Between the two 3 mm side plates of a robot's shin, whose inner faces are 52 mm apart, cross-pieces keep the plates parallel and stop them from sliding past each other; two sit in each shin, one near the front edge and one near the back, so we need 20 a year. Each is held through two 3.2 mm holes per plate, 38 mm apart along the shin and 4.5 mm from the plate's edge, beyond which nothing may stand out. A side load on the foot tries to shift the plates lengthwise with about 80 N, shared by the two, and weight on the legs should be kept low.

Forty newtons per piece is little, so this can be a light PETG print, made flat on the bed without supports.

The load is shear, which diagonals carry best. Four diamond openings in a 52 x 52 mm web leave an X of ribs 2.8 mm wide and 4 mm thick. Along both sides the web thickens to 7 mm rails, which stay within the 9 mm that the plates' edges allow.

Thread-forming 2.9 x 9.5 screws go straight into the rails, so no nuts or inserts are needed. After the 3 mm plate they bite 6.5 mm, in 2.3 mm pilot holes 7.2 mm deep. Each of the two screws on a side carries about 20 N across its axis. The 40 N at each plate, 52 mm apart, also try to turn the piece, which pulls one screw on each side with about 40 x 52 / (2 x 38) = 27 N. Over some 4 mm of full thread behind the point, π x 2.9 x 4 = 36 mm², that is under 1 MPa, which PETG bears easily.

The part in CadQuery (millimetres):

```python
"""Shin lattice."""

import cadquery as cq

PILOT = 2.3


class Case:
    """A Dynamixel MX case: the output is +z, the tail -y, and heights count from the middle."""

    def __init__(self, thickness):
        self.face = thickness / 2
        self.horn = self.face + 3


MX106 = Case(46)
LEG_HALF = MX106.horn
RAIL_T, RAIL_W, WEB_T = 7, 10, 4
LATTICE_H = 52
LATTICE_SCREWS = (-19, 19)


def shape(points, r):
    """A polygon with round corners, as thick as the rails."""
    return cq.Workplane("XY").polyline(points).close().extrude(RAIL_T).edges("|Z").fillet(r)


def leg_spacer(web, height, screws):
    """A web between two rails that take the plates' screws; the outer face is z = 0."""
    channel = (
        cq.Workplane("XY", origin=(0, 0, WEB_T))
        .rect(2 * (LEG_HALF - RAIL_W), height)
        .extrude(RAIL_T - WEB_T)
    )
    body = web.cut(channel)
    for s in (1, -1):
        holes = (
            cq.Workplane("YZ", origin=(s * LEG_HALF, 0, 0))
            .pushPoints([(v, RAIL_T / 2) for v in screws])
            .circle(PILOT / 2)
            .extrude(-s * 7.2)
        )
        body = body.cut(holes)
    return body


web = cq.Workplane("XY").rect(2 * LEG_HALF, LATTICE_H).extrude(RAIL_T)
for s in (1, -1):
    web = web.cut(shape([(0, s * 2), (10, s * 12), (0, s * 22), (-10, s * 12)], 1.5))
    web = web.cut(shape([(s * 2, 0), (s * 11, 9), (s * 21, 0), (s * 11, -9)], 1.5))

result = leg_spacer(web, LATTICE_H, LATTICE_SCREWS)
```
